A toy's driven plate moves round a small circle without turning. This part hangs below it and moves two side legs. Datum: in y and z the middle between the plate's two bores, in x the toy's middle plane, with x left, y rear and z up. The bores run from x 10.45 to 14.85.

- The plate's underside is at z −15.4. It has spigots 4.2 mm in diameter and 1.2 long at (20, 11.5) and (12.9, 14.2), each cored for a 2.3 mm screw.
- The legs need round pins, 5 mm in diameter and 5 long, lying tangentially at (±45, 26), z −10.2. The leg's opening toward the centre is 2.9 mm high at the pin and flares.
- An identical part, turned half round about z, circles in opposition. The two shift by up to 7 mm relative to each other. Both plates leave room for bars that pass below z −15.4, but the twin's plate has a crossbar at that same height behind this part. Before any shift, its front edge runs from (−11, 13.7) to (−3, 15.2).
- Nothing may hang below z −23.
- Each pin takes 37 N upward when the toy is pressed.
- 600,000 a year.

Both fixings are on the left, so the right pin hangs on a long arm, and that arm sets section and material. From the edge of the pad it is 49 mm along the bar and 28 to the side. With 37 N on a 4.4 × 6.6 mm bar, that is 58 MPa in bending and 35 in twist, about 84 together. Glass-filled nylon holds that; plain ABS would not.

The bar crosses below the plates at a 10° slant. Its twin runs parallel, and at their closest the two are 0.4 mm apart, so the bar cannot be wider. The crossbar behind it comes as close, so the two cannot be set farther apart either. Its underside is at −22, and the screw heads are sunk 2 mm so that they do not hang lower.

Outboard, the arms rise to pin height and thin to 2.8 mm to enter the legs. Sockets of 4.3 mm on the spigots take the side load off the screws. The mould's parting follows the middle of the bar, so it opens without slides.

CAD program (CadQuery, mm):

```python
"""Side yoke. Screwed under a linkage plate on two spigots, it carries two side legs."""

import math
import cadquery as cq

DRAFT = 1
FREE_D = 2.6
WELL_D = 5
SEAM_SPIGOT = 1.2
SOCKET_PLAY = 0.1
CROSS_PIN_D = 5
CROSS_PIN_L = 5
BEAM_Z = -18.7
BEAM_W = 4.4
BEAM_H = 6.6
BEAM_NECK = 2.8
YOKE_Y, YOKE_SLANT, YOKE_BENDS = 5.95, 10, (15, -19.6)  # the yoke's middle stretch, which passes aslant under both plates
YOKE_SCREWS, YOKE_PAD, YOKE_SPIGOT, YOKE_HEAD = [(20, 11.5), (12.9, 14.2)], 6.8, 4.2, 2
SIDE_PIN = (52, -10.2)


def polar(length, degrees, start=(0, 0)):
    return start[0] + length * math.cos(math.radians(degrees)), start[1] + length * math.sin(math.radians(degrees))


def bearing(a, b):
    return math.degrees(math.atan2(b[1] - a[1], b[0] - a[0]))


def whole(half):
    """An outline from its right half."""
    return [*half, *[(-a, b) for a, b in half[::-1] if a]]


def level(z):
    return cq.Workplane("XY", origin=(0, 0, z))


def beam(path):
    """A bar through points (x, y, z, height), drafted up and down from its middle line."""
    wires = []
    for k, (x, y, z, high) in enumerate(path):
        ways = [cq.Vector(*polar(1, bearing(p, q) + 90)) for p, q in zip(path[max(k - 1, 0):k + 1], path[max(k - 1, 0) + 1:k + 2])]
        across = (ways[0] + ways[-1]) * (1 / (1 + ways[0].dot(ways[-1])))
        corners = whole([(BEAM_W / 2 - 0.1, -high / 2), (BEAM_W / 2, 0), (BEAM_W / 2 - 0.1, high / 2)])
        wires.append(cq.Wire.makePolygon([cq.Vector(x, y, z + h) + across * w for w, h in corners], close=True))
    return cq.Workplane(obj=cq.Solid.makeLoft(wires, True))


SIDE_ARM = [(29, BEAM_Z, BEAM_H), (40, SIDE_PIN[1], BEAM_H), (SIDE_PIN[0] - 9, SIDE_PIN[1], BEAM_H), (SIDE_PIN[0] - 5, SIDE_PIN[1], BEAM_NECK), (*SIDE_PIN, BEAM_NECK)]
PLATE_FOOT = BEAM_Z + BEAM_H / 2


def yoke_line(x):
    return YOKE_Y + x * math.tan(math.radians(YOKE_SLANT))


def cross_pin(angle, radius, z):
    pin = cq.Workplane("YZ", origin=(-CROSS_PIN_L / 2, -radius, z)).circle(CROSS_PIN_D / 2).extrude(CROSS_PIN_L)
    return pin.rotate((0, 0, 0), (0, 0, 1), angle)


near, far = ([(*polar(r, angle), z, high) for r, z, high in SIDE_ARM] for angle in (30, 150))
middle = [(x, yoke_line(x), BEAM_Z, BEAM_H) for x in YOKE_BENDS]

web = [YOKE_SCREWS[0], YOKE_SCREWS[1], (YOKE_SCREWS[1][0] - 2.5, YOKE_SCREWS[1][1] - 1.5), (8, yoke_line(8)), middle[0][:2]]
pads = (
    cq.Sketch()
    .push(YOKE_SCREWS)
    .circle(YOKE_PAD / 2)
    .reset()
    .polygon([*web, web[0]])
    .clean()
)

yoke = beam([*near[::-1], *middle, (*polar(SIDE_ARM[0][0] - 2, 150), BEAM_Z, BEAM_H), *far])
for angle in (120, 240):
    yoke = yoke.union(cross_pin(angle, *SIDE_PIN))
yoke = yoke.union(level(BEAM_Z).placeSketch(pads).extrude(BEAM_H / 2, both=True, taper=DRAFT))

sockets = level(PLATE_FOOT).pushPoints(YOKE_SCREWS).circle((YOKE_SPIGOT + SOCKET_PLAY) / 2).extrude(-SEAM_SPIGOT)
screw_holes = level(PLATE_FOOT).pushPoints(YOKE_SCREWS).circle(FREE_D / 2).extrude(-BEAM_H)
head_wells = level(PLATE_FOOT - BEAM_H).pushPoints(YOKE_SCREWS).circle((WELL_D - 0.35) / 2).extrude(YOKE_HEAD)

result = yoke.cut(sockets).cut(screw_holes).cut(head_wells)
```
